A horizontal arm slides 500 mm through a carriage and carries gas gear on its right end. Four rollers, 90 mm each side of the carriage's middle, grip two 7.94 mm steel rods on the arm's back. The rods lie 13 mm above and below its axis, 5.7 mm in from the back face. The right end face stands 308 mm from the carriage's middle when in, and 808 mm when out. There, 4 kg hang 52 mm beyond it and a knock adds 150 N at 83 mm; sag under the weight should stay under 1.5 mm. A rack screws to the underside, 34.6 mm from the back. Inside run two 10 mm gas hoses and a 7 mm cable, which ends at a 16.5 mm socket on the front. Leaked propane must drain out, but never inside the hood, which reaches 120 mm from the middle. The hood's opening allows 54 mm of depth and 25 mm above the axis. 150 a year.

Rod grooves, a hose duct and screw ports along nearly a metre are what an extrusion gives for the price of a die, so the arm is 6063.

From the right end fully out to the left roller is 898 mm; 940 mm leaves 42 mm in hand. The section is 40 mm high and 49 mm deep, with a second moment of about 125,000 mm⁴. The 39 N load sags it 0.85 mm and its own weight 0.2 mm. Knock and weight together bring only about 25 MPa, so stiffness sets the size.

A solid rib at the back holds the rods in grooves that wrap 1 mm past their centres. The bottom wall is thickened to 6 mm for the rack's M4 screws, and the front wall is 3.2 mm for the socket's M3 threads. Corner ports take M4 screws at both ends.

Two 5 mm vents in the underside, 800 and 860 mm from the left end, stay at least 45 mm outside the hood. Two M5 holes in the back take the stop screws.

The part in CadQuery (millimetres):

```python
"""Arm. x runs right from its left end, y up from its axis, z forward from its back; ARM_LEFT is that end's place from the carriage's middle when the arm is 80 mm out."""

import math
import cadquery as cq

RIGHT = (1, 0, 0)
LEFT = (-1, 0, 0)
UP = (0, 1, 0)
FRONT = (0, 0, 1)
BACK = (0, 0, -1)
SIDES = (-1, 1)
PITCH = {3: 0.5, 4: 0.7, 5: 0.8}
LEAD_IN, POINT = 0.3, 0.3  # chamfer at tapped mouths; a drill's point for each mm of diameter
PLATE_T = 9.53
RAIL_DECK = 6
ROD_SEAT = 7.85
MODULE = 1
TEETH = 24
TOOTH = math.pi * MODULE
PINION_R = MODULE * TEETH / 2
RACK_HOLE_X = -6.3
RACK_PITCH = 140
ARM_RACK_SCREWS = [RACK_PITCH * k for k in range(-2, 3)]
SHAFT_L = 35
ROLLER_W = 11
STUD_COLLAR = 7.75
CHASSIS_H = 143
DECK = CHASSIS_H + PLATE_T
ARM_V, ARM_LEFT, ARM_L, ARM_W, ARM_BACK, ARM_D, ARM_WALL = 200, -552, 940, 40, 168, 49, 2.5
RIB_D, ARM_ROD_Y, ARM_FACE_T = 12.3, 13, 3.2
VENT_D = 5
VENT_Z = 25
ARM_VENTS = (800, 860)
ARM_PORTS = [(y, z) for y in (-15, 15) for z in (17.5, 44)]
GUIDE_T = 7.94
GUIDE_FACE = DECK + GUIDE_T
ARM_ROD_Z = GUIDE_FACE + STUD_COLLAR + ROLLER_W / 2 - ARM_BACK
ARM_RACK_H = 196.3  # the pitch line
CAP_SCREWS = [ARM_PORTS[2], ARM_PORTS[1], (0, ARM_ROD_Z)]
ARM_SOCKET_X, STOP_X = 340, 100
CROSS = (-80, 420)
ARM_STOPS = (-STOP_X - 10 - CROSS[1], STOP_X + 10 - CROSS[0])
CROSS_AT = (-10, ARM_V - ARM_W / 2 - 1 - SHAFT_L, ARM_RACK_H - PINION_R)
ARM_RACK_X = CROSS_AT[0] - 53 * TOOTH
SOCKET_HOLE = 16.5
SOCKET_SCREWS = [(10.5 * a, 10.5 * b) for a in SIDES for b in SIDES]


def on_z(z, points):
    return [(a, b, z) for a, b in points]


def on_x(x, points):
    return [(x, a, b) for a, b in points]


ARM_RACK_Z = ARM_RACK_H - RACK_HOLE_X - ARM_BACK
# kind, d, at, way, depth, blind
ARM_HOLES = [
    ("tap", 4, [(ARM_RACK_X - ARM_LEFT + x, -ARM_W / 2, ARM_RACK_Z) for x in ARM_RACK_SCREWS], UP, RAIL_DECK, False),
    ("tap", 4, on_x(0, CAP_SCREWS), RIGHT, 12, False),
    ("tap", 4, on_x(ARM_L, ARM_PORTS), LEFT, 12, False),
    ("tap", 5, [(x - ARM_LEFT, 0, 0) for x in ARM_STOPS], FRONT, 8, True),
    ("drill", VENT_D, [(x, -ARM_W / 2, VENT_Z) for x in ARM_VENTS], UP, ARM_WALL, False),
    ("drill", SOCKET_HOLE, [(ARM_SOCKET_X - ARM_LEFT, 0, ARM_D)], BACK, ARM_FACE_T, False),
    ("tap", 3, on_z(ARM_D, [(ARM_SOCKET_X - ARM_LEFT + a, b) for a, b in SOCKET_SCREWS]), BACK, ARM_FACE_T, False),
]


def core(d):
    """The tap drill for a thread."""
    return round(d - PITCH[d] + 0.01, 1)


def drill(part, table):
    """Cuts a hole table into the part."""
    for kind, d, at, way, depth, blind in table:
        r = d / 2
        if kind == "tap":
            profile = [(0, 0), (r + LEAD_IN, 0), (r, LEAD_IN), (r, depth)]
        else:
            profile = [(0, 0), (r, 0), (r, depth)]
        if blind:
            r, end = core(d) / 2, depth + 2.5 * PITCH[d]
            profile += [(r, depth), (r, end), (0, end + 2 * r * POINT)]
        else:
            profile.append((0, depth))
        tool = cq.Workplane("XZ").polyline(profile).close().revolve(360, (0, 0, 0), (0, 1, 0)).val()
        for p in at:
            part = part.cut(cq.Workplane(obj=tool.moved(cq.Location(cq.Plane(origin=p, normal=way)))))
    return part


def bar(width, height, r, y, z):
    """A rounded bar as long as the arm, centred on (y, z)."""
    return (
        cq.Workplane("YZ", origin=(0, y, z))
        .rect(width, height)
        .extrude(ARM_L)
        .edges("|X")
        .fillet(r)
    )


def arm_profile():
    """In (y, z), z from the arm's back."""
    middle = (ARM_D + RIB_D) / 2
    body = bar(ARM_W, ARM_D - RIB_D, 1, 0, middle).cut(
        bar(ARM_W - 2 * ARM_WALL, ARM_D - RIB_D - ARM_WALL - ARM_FACE_T, 1, 0, middle + (ARM_WALL - ARM_FACE_T) / 2)
    )
    body = body.union(bar(2 * ARM_ROD_Y + 2, RIB_D + 1, 0.5, 0, RIB_D / 2 + 0.5))
    body = body.union(bar(RAIL_DECK, 13, 1, RAIL_DECK / 2 - ARM_W / 2, ARM_RACK_Z + 2))  # takes the rack's screws
    for y, z in ARM_PORTS:
        body = body.union(bar(7.6, 7.6, 2.5, y + math.copysign(0.5, y), z + math.copysign(0.5, z - ARM_D / 2)))
    bores = cq.Workplane("YZ").pushPoints(ARM_PORTS + [(0, ARM_ROD_Z)]).circle(core(4) / 2).extrude(ARM_L)
    seats = cq.Workplane("YZ").pushPoints([(s * ARM_ROD_Y, ARM_ROD_Z) for s in SIDES]).circle(ROD_SEAT / 2).extrude(ARM_L)
    return body.cut(bores).cut(seats)


result = drill(arm_profile(), ARM_HOLES)
```
